This part closes the front of a webcam's tilting head and holds the cover glass. Distances are measured forward from the tilt axis, along the optical axis.

- Head barrel: front face at 15.9 mm, outer diameter 36.3 mm. Its bore is 33.35 mm at the mouth and 33.24 mm at 13.6 mm.
- Cover glass: 32.4 mm diameter, 0.8 mm thick, front face at 17.8 mm. It is put in from the front and must not touch a table when the head is laid face down.
- Trim ring behind the glass: 31 mm diameter, 1 mm thick at its rim, front face at 16 mm, put in from behind. An opening of 27.6 mm shows it.
- The head swings past the turntable: nothing may lie more than 28 mm from the tilt axis.
- Handled daily, shipped by parcel, 100,000 a year.

The glass comes from the front and the trim ring from behind, so the section is built round one ledge between them, from 16 to 17 mm and open to 27.6 mm. Glass and trim are bonded to its two sides.

The glass recess is 32.6 mm wide, 0.1 mm of play all round. The rim ends at 18 mm, 0.2 mm ahead of the glass, and so touches a table first. Its outer edge is rounded by 1.7 mm, which puts the furthest point about 25 mm from the tilt axis.

Behind the ledge, a spigot 2.3 mm long enters the barrel. It narrows from 33.21 to 33.15 mm with the bore, leaving 0.05 to 0.07 mm a side, to centre the ring before the adhesive sets. Mouldings of this size vary by about 0.05 mm either way in diameter, so a large spigot and a small bore together take up 0.1 mm, which this play just allows. With 0.07 mm more in diameter, only 0.03 mm would be left near the end, and a large spigot could be 0.07 mm wider than a small bore. The spigot's wall is about 1 mm, and its inside opens from 31.1 to 31.2 mm to lead the trim in. A groove of 0.1 mm at the seam hides small mismatches.

Moulded PC-ABS suits the volume and matches a moulded barrel. All steps open forward or backward, so no slides are needed.

The part in CadQuery (millimetres):

```python
"""Front ring. The origin is on the tilt axis and the front faces -z, so distances forward are negative here."""

import math
import cadquery as cq

SEAM_EDGE = 0.15
WALL = 1.5
PLAY = 0.05  # between mouldings
SPIGOT_PLAY = 0.085  # a side, below bore_r; the true bore leaves at least 0.05 of it
FRONT = -18
FRONT_SEAM = -15.9
FRONT_R = 18.15
BARREL_ARC = 225
FRONT_EDGE = 1.7
GLASS_R, GLASS_Y, GLASS_T = 16.2, -17.8, 0.8
DISH_R = 13.8
DISH_Y = -16
RING_R, SPIGOT_END = 15.5, -13.6
LEAD_IN = 0.3


def barrel_r(y):
    return FRONT_R - BARREL_ARC + math.sqrt(BARREL_ARC**2 - (y - FRONT_SEAM) ** 2)


def bore_r(y):
    """Roughly the radius of the barrel's bore, which widens toward the front; at the spigot's end the true one is 0.04 smaller."""
    return barrel_r(y + 2) - WALL + 0.05


seat, seam, spigot = GLASS_Y + GLASS_T, FRONT_SEAM - 0.1, bore_r(SPIGOT_END) - SPIGOT_PLAY
ring = (
    cq.Workplane("XZ")
    .polyline([
        (DISH_R, DISH_Y),
        (DISH_R, seat),
        (GLASS_R + 0.1, seat),
        (GLASS_R + 0.1, FRONT),
        (FRONT_R, FRONT),
        (FRONT_R, seam),
        (FRONT_R - SEAM_EDGE, FRONT_SEAM),
        (spigot + 0.03, FRONT_SEAM),
        (spigot, SPIGOT_END - LEAD_IN),
        (spigot - 0.15, SPIGOT_END),
        (RING_R + 0.1, SPIGOT_END),
        (RING_R + PLAY, DISH_Y),
    ])
    .close()
    .revolve(360, (0, 0, 0), (0, 1, 0))
    .faces("<Z")
    .edges(cq.selectors.RadiusNthSelector(-1))
    .fillet(FRONT_EDGE)
)

result = ring
```
